- Last stop for a belt-drawn trolley if sensors and software limits fail, inside a covered shuttle lane.
- Datum: the bracket's struck face x = 0, its centre line y = 0, the channel's floor z = 0.
- It holds a rubber buffer with an M6 stud at z = 21, pointing at the trolley.
- The floor has two 6.6 mm holes at x = 20, y = ±10. They continue through a plywood shelf, for M6 bolts.
- Worst blow: 1.4 kN on the buffer (estimate). The bracket may bend slightly but must not come away.
- Room: a running belt passes 21 mm from the centre line; the cover is 35 mm above the floor.
- Dry, indoors. Two per lane, 400 a year.

A fault-only stop can be a plain angle: 5 mm stainless 304, laser-cut and bent, 36 mm wide. That leaves 3 mm to the belt. The upright ends 31 mm above the floor, under the cover.

The foot runs 44 mm away from the trolley. A blow then presses its far end onto the floor, and the bolts need hold only 1,400 × 21 / (44 − 20) = 1,225 N between them.

At the bend the stress is 1,400 × 18.5 / (36 × 5²/6) = 173 MPa. The weakest section runs through the two bolt holes: 1,400 × 21 / (22.8 × 5²/6) = 309 MPa. That is over the steel's proof stress of about 205 MPa but well under its strength of about 515 MPa. The worst blow may leave a slight bend, which the brief allows; the bracket is then replaced.

CAD program (build123d, mm):

```python
"""Stop bracket. Here z = 0 lies 37 mm above the channel's floor, which is at FLOOR_Z; x and y are the brief's."""

from build123d import *

LANE_H = 40
CHANNEL_FLOOR = 3
FLOOR_Z = CHANNEL_FLOOR - LANE_H
BELT_Z = -16
STOP_T = 5
STOP_W = 36
STOP_FOOT = 44
STOP_SCREW = (20, 10)
STOP_SECTION = [(STOP_T / 2, BELT_Z + 10), (STOP_T / 2, FLOOR_Z + STOP_T / 2), (STOP_FOOT, FLOOR_Z + STOP_T / 2)]
UP = (Align.CENTER, Align.CENTER, Align.MIN)
M6_HOLE = 6.6


def folded(points, thickness, plane):
    """The section of a bent sheet about its middle line; the inside radius is one thickness."""
    with BuildSketch() as section:
        with BuildLine():
            FilletPolyline(*points, radius=1.5 * thickness)
        trace(line_width=thickness)
    return plane * section.sketch


with BuildPart() as bracket:
    extrude(folded(STOP_SECTION, STOP_T, Plane.XZ), amount=STOP_W / 2, both=True)
    with Locations(*[(STOP_SCREW[0], side * STOP_SCREW[1], FLOOR_Z) for side in (-1, 1)]):
        Cylinder(M6_HOLE / 2, STOP_T, align=UP, mode=Mode.SUBTRACT)
    with Locations((0, 0, BELT_Z)):
        Cylinder(M6_HOLE / 2, 4 * STOP_T, rotation=(0, 90, 0), mode=Mode.SUBTRACT)

result = bracket.part
```
